Needed: 1,000 a year of the pivot for a small swinging lever. All distances are from the front face of the frame.

The lever's hub has a 2 mm bore and lies between 0.6 and 4.1 mm in front. The pivot must turn with the lever. Two bronze bushes with 2 mm bores sit in the frame; the rear one's flange ends 12.8 mm behind the front face. Behind that come a 0.2 mm shim and a DIN 6799 clip for a 1.5 mm groove, 0.4 mm thick, and the lever should keep 0.05 mm of end play. The lever swings 5° to and fro 10,000 times an hour, with about 3 N on the pivot and knocks estimated at 13 N. There is a film of grease, and no seal against factory dust.

The same few degrees of surface rub all day, so I want a hard, smooth journal: 100Cr6 wire, turned, hardened and then ground.

Two diameters do the work. The front seat is 2.02 mm, a press fit in the lever's 2 mm bore; the journal is 1.97 mm, which runs with 0.03 mm of play in the bushes. The journal is the smaller one, so it slides through the lever's bore before the seat starts to press. A chamfer at the tail and a 0.2 mm long taper at the rear of the seat help it in.

The clip's groove is 0.5 mm wide and starts 13 mm behind the frame's front face. With the 0.2 mm shim and the 0.4 mm clip that leaves 0.1 mm of end play; a shim 0.05 mm thicker, chosen at assembly, brings it to the 0.05 mm asked for. Another 0.85 mm of pin beyond the groove backs up the clip. The whole pin is 18.65 mm long and stands 0.2 mm proud of the lever.

CAD program (CadQuery, mm):

```python
"""Lever pin."""

import cadquery as cq

LEAD_IN = 0.2
PRESS = 0.02
RUNNING = 0.03
STEP_Y = 12.2
ARM_BACK = 0.6
LEAF_FRONT = 4.1
PIN_D, PIN_PROUD, PIN_TAIL = 2, 0.2, 0.9
SHIM_T = 0.2
END_PLAY = 0.05
CLIP_GROOVE = 1.5
CLIP_T = 0.4
CLIP_Y = STEP_Y + ARM_BACK + SHIM_T + END_PLAY
PIN_END = -(CLIP_Y + CLIP_T + PIN_TAIL)

seat, journal, groove, top = (PIN_D + PRESS) / 2, (PIN_D - RUNNING) / 2, CLIP_GROOVE / 2, LEAF_FRONT + PIN_PROUD
near, far = -(CLIP_Y - END_PLAY), -(CLIP_Y + CLIP_T + END_PLAY)

pin = (
    cq.Workplane("XZ")
    .polyline([(0, top), (seat - LEAD_IN / 2, top), (seat, top - LEAD_IN / 2), (seat, ARM_BACK + LEAD_IN), (journal, ARM_BACK),
               (journal, near), (groove, near), (groove, far), (journal, far),
               (journal, PIN_END + LEAD_IN), (journal - LEAD_IN, PIN_END), (0, PIN_END)])
    .close()
    .revolve(360, (0, 0, 0), (0, 1, 0))
)

result = pin
```
